Two of these, 60,000 a year, close the ends of a 690 V fuse switch over its cable terminals, and the same piece must serve both ends and come off by hand. From the middle of the base's front rim, the base's 2.5 mm side walls stand 105.8 mm apart outside and end 89.6 mm along, their front corners cut back to 85.4 mm at the rim, with a 4.5 mm hole in each at 76 mm along and 3.6 mm deep; its walls between the poles, at ±16.5 mm, end 78.5 mm along; cables up to 70 mm², about 14 mm across with their insulation, leave at 0 and ±33 mm, about 28 to 43 mm deep; and the switchboard's cover plate lies level with the rim and needs a ledge. The closed carrier begins 4 mm in front of the rim, and its hinge cheeks, 43 to 47.5 mm to each side with lugs out to 50 mm, swing and lift off through the hood's front between 40 and 75 mm along. At the other end the carrier's two catches enter there instead, 47.3 to 49.9 mm to each side and 58 to 61.4 mm along, with noses out to 51.1 mm that spring in to pass the base's side walls.

One shape for both ends needs one mould, so each hood has the cable openings and the slots for the hinge cheeks, even where an end has no cables or cheeks. At that end the carrier's catches pass through the same slots. It is moulded in flame-retardant PA6-GF30 with 1.8 mm walls. The mould opens along the cables' way, which forms the slots in the end wall directly. The hood's own two catches, which hold it in the base, face sideways, across that way, so each needs a slide in the mould.

Those slots outline a break-out at each pole, so a cable place that isn't used stays covered. They also let warm air through.

The front panel stands 3.4 mm ahead of the rim and stops 5 mm short of the end wall's outer face. That leaves a 5 mm ledge for the cover plate. The panel also lies 0.6 mm behind the closed carrier, which keeps the hood from coming off in service.

With the carrier open, only two catches hold it. They are 45° cones that enter the base's holes by 0.7 mm, so a hand can pull them out. Two inner walls carry the separation between the poles on to the end, but only to 22.5 mm deep. Behind that, the cables are parted by their insulation and the air between them.

The part in FreeCAD (millimetres):

```python
"""Terminal hood."""

import math

import FreeCAD as App
import Part
from FreeCAD import Vector

DRAFT = 0.6
SHUT_OFF = 3  # the lean of faces where the halves of a mould close on each other
POLE_PITCH = 33
POLES = (-POLE_PITCH, 0, POLE_PITCH)
PARTITION = POLE_PITCH / 2
SIDE, SIDE_IN, BASE_END, BASE_BACK = 52.9, 50.4, 89.6, 50
FLOOR_END = 79
HOOD_CATCH = (3.6, 76)
CATCH_D = 4.5
COVER_END = 56
CHEEK_X = (43, 47.5)
HOOD_END, HOOD_WALL, HOOD_BACK, HOOD_EDGE, HOOD_FOOT = 97.2, 1.8, 45, 39, 85.6
PANEL_HALF, PANEL_Y, PANEL_END, PANEL_START = 51.9, -3.4, 92.2, 40
CHEEK_SLOT, CHEEK_SLOT_END = (41.4, 50.7), 75.5
RIB_PITCH = 4


def about(half, middle=0):
    return middle - half, middle + half


def outline(*corners):
    return Part.Face(Part.makePolygon([Vector(*corner) for corner in corners + corners[:1]]))


def span(u, v):
    """A rectangle between two pairs of sizes."""
    return outline((u[0], v[0]), (u[1], v[0]), (u[1], v[1]), (u[0], v[1]))


def block(x, y, z, draft=DRAFT):
    """A drafted box: it narrows from the first size of z to the second."""
    lean = abs(z[1] - z[0]) * math.tan(math.radians(draft))
    (x1, x2), (y1, y2) = sorted(x), sorted(y)
    start = (z[0], x1, x2, y1, y2)
    end = (z[1], x1 + lean, x2 - lean, y1 + lean, y2 - lean)
    low, high = sorted((start, end))
    # A wedge narrows along its own y, which is turned to z here (and its x to y, its z to x)
    wedge = Part.makeWedge(low[3], low[0], low[1], high[1], high[3],
                           low[4], high[0], low[2], high[2], high[4])
    wedge.Placement = App.Placement(Vector(0, 0, 0), App.Rotation(Vector(1, 1, 1), 120))
    return wedge


def bow_slot(end, bottom, width):
    """A round-ended slot along an arc that is symmetrical about x = 0."""
    def flip(p):
        return Vector(-p.x, p.y, 0)

    centre = Part.Circle(flip(end), bottom, end).Center
    out = (end - centre).normalize() * (width / 2)
    outer, inner = end + out, end - out
    tip = end + Vector(-out.y, out.x, 0)
    half = Vector(0, width / 2, 0)
    arcs = [
        Part.Arc(flip(outer), bottom - half, outer),
        Part.Arc(outer, tip, inner),
        Part.Arc(inner, bottom + half, flip(inner)),
        Part.Arc(flip(inner), flip(tip), flip(outer)),
    ]
    return Part.Face(Part.Wire([arc.toShape() for arc in arcs]))


def break_out():
    """The slots round and in one ribbed cable break-out."""
    slots = [
        bow_slot(Vector(11.3, 9.5, 0), Vector(0, 3, 0), 1.5),
        outline((-12.5, 11.7), (-9.5, 14.5), (9.5, 14.5), (12.5, 11.7), (12.5, 13.7), (10, 16), (-10, 16), (-12.5, 13.7)),
    ]
    for x in (-4.2, 4.2):
        slots.append(span(about(2.5, x), about(0.75, 10.4)))
    for i in range(-2, 3):
        slots.append(span(about(7), about(0.7, 27.5 + i * RIB_PITCH)))
    for side in (-1, 1):
        slots.append(span((side * 9.8, side * 12.2), (18, 32.6)))
        slots.append(span((side * 9.8, side * 12.2), (35, HOOD_EDGE)))
    return slots


inside = HOOD_END - HOOD_WALL
hood = block(about(SIDE), (0, HOOD_BACK), (HOOD_FOOT, HOOD_END))
panel = block(about(PANEL_HALF), (PANEL_Y, 1), (PANEL_START, PANEL_END))
front_edges = [e for e in panel.Edges
               if e.BoundBox.YMax < PANEL_Y + 1 and e.CenterOfMass.z > PANEL_START + 1]
hood = hood.fuse(panel.makeFillet(0.8, front_edges))
hood = hood.cut(block(about(SIDE - HOOD_WALL), (HOOD_WALL, HOOD_BACK + 1), (HOOD_FOOT, inside)))
hood = hood.cut(block(about(PANEL_HALF - 1.4), (PANEL_Y + HOOD_WALL, 5), (PANEL_START, PANEL_END - HOOD_WALL)))

seat = outline((0, 0, PANEL_START), (0, BASE_BACK, PANEL_START), (0, BASE_BACK, BASE_END + 0.2),
               (0, 5, BASE_END + 0.2), (0, 0.9, HOOD_FOOT), (0, 0, HOOD_FOOT))
for side in (-1, 1):
    hood = hood.fuse(block(about(0.9, side * PARTITION), (1, 22.5), (inside, FLOOR_END - 0.2)))  # carries the phase wall on
    # Ribs inside the base's walls, with catches for its holes
    hood = hood.fuse(block((side * 48.2, side * 51), (PANEL_Y + 1.5, 1), (PANEL_END - 1, HOOD_CATCH[1])))
    hood = hood.fuse(block((side * 48.2, side * 52), (0.5, 6.5), (inside, HOOD_CATCH[1] - 3)))
    seat_x = SIDE_IN - 0.15
    hood = hood.cut(seat.translated(Vector(side * seat_x, 0, 0)).extrude(Vector(side * (SIDE - seat_x), 0, 0)))
    catch = Part.makeCone(CATCH_D / 2, CATCH_D / 2 - 0.85, 0.85,
                          Vector(side * seat_x, *HOOD_CATCH), Vector(side, 0, 0))  # a cone, which a pull of about 20 N frees
    hood = hood.fuse(catch)
    hood = hood.cut(block((side * CHEEK_X[0], side * CHEEK_SLOT[1]), (PANEL_Y - 1, 1.2), (PANEL_START, CHEEK_SLOT_END)))
    hood = hood.cut(block((side * CHEEK_SLOT[0], side * CHEEK_X[1]), (PANEL_Y - 2, 1.2), (COVER_END, CHEEK_SLOT_END), SHUT_OFF))
hood = hood.cut(block(about(CHEEK_X[1]), (PANEL_Y - 1, 1), (PANEL_START, COVER_END)))
hood = hood.cut(Part.makeCylinder(50, 3.5, Vector(0, PANEL_Y - 48.5, PANEL_END - 2.5)))  # nail notch
hood = hood.cut(block(about(5.5), (-1, 0), (PANEL_END, PANEL_END - 3), 0))

break_outs = [span(about(51), (HOOD_EDGE, HOOD_BACK))]
for x in POLES:
    break_outs += [slot.translated(Vector(x, 0, 0)) for slot in break_out()]
for side in (-1, 1):
    break_outs.append(span(about(1.5, side * PARTITION), (24, 34)))
    break_outs.append(span((side * 44, side * 50.5), (31, 32.2)))
    break_outs.append(span((side * 49.3, side * 51), (31, HOOD_EDGE)))
hood = hood.cut([face.translated(Vector(0, 0, inside)).extrude(Vector(0, 0, HOOD_WALL)) for face in break_outs])

fins = []
for x, foot, top in [(x, 9.7, 7.5) for x in POLES] + [(x, 4.2, 3.8) for x in about(PARTITION)]:
    y = HOOD_EDGE - 1.5
    fin = outline((x - foot, y, HOOD_END), (x + foot, y, HOOD_END),
                  (x + top, y, HOOD_END + 4), (x - top, y, HOOD_END + 4)).extrude(Vector(0, 1.5, 0))
    corners = [e for e in fin.Edges if e.BoundBox.ZMin > HOOD_END + 3 and e.BoundBox.XLength < 1]
    fins.append(fin.makeFillet(1, corners))
hood = hood.multiFuse(fins).removeSplitter()

result = hood
Part.show(result)
```
